- Needed: a seat for a screw head or nut inside a round hull, where the wall is curved.
- Hull bore: 96 mm. The screws are 10 mm thick and run radially through the wall.
- Heads: hexagon, 14 mm across flats, with a flat underside 44 mm from the hull's axis. One place has a thin nut of 16 mm across flats instead.
- Neighbouring screws stand 23 mm apart along the hull.
- Clamp force up to 2 kN. The seat must not turn while the screw is tightened from the hull's open end.
- Dry air inside the hull.
- 1,800 a year, six in each vehicle.

The piece turns a curved wall into a flat seat. It is milled from 6061: flat side, outline and hole first, then a crown of 48 mm radius that fits the bore. At the middle it is 4 mm thick, which puts the flat 44 mm from the axis; at the edges it is about 3.1 mm.

The outline is an 18 mm square. It covers the 14 mm head and the flats of the 16 mm nut, and leaves 5 mm to its neighbour at the 23 mm pitch. The crown fits the bore in line with the hull only, so the wall itself stops the washer from turning with the screw.

The hole is 10.2 mm, opened to 11.2 mm on the flat side. The 14 mm head then bears on about 71 mm², and 2 kN gives 28 MPa, far below the alloy's yield. In dry air it needs no coating, so it is only tumbled.

The part in CadQuery (millimetres):

```python
"""Saddle washer."""

import math

import cadquery as cq

HULL_BORE = 96
PORT_D = 10.2
SADDLE_W, SADDLE_T = 18, 4


def saddle_outline(width, thickness):
    radius = HULL_BORE / 2
    edge = thickness - radius + math.sqrt(radius**2 - (width / 2) ** 2)
    return (
        cq.Workplane("XZ")
        .moveTo(-width / 2, 0)
        .lineTo(width / 2, 0)
        .lineTo(width / 2, edge)
        .threePointArc((0, thickness), (-width / 2, edge))
        .close()
    )


width = SADDLE_W
thickness = SADDLE_T
hole = PORT_D

washer = (
    saddle_outline(width, thickness)
    .extrude(width / 2, both=True)
    .faces("<Z")
    .workplane(origin=(0, 0, 0))
    .cskHole(hole, hole + 1, 90)
)

result = washer
```
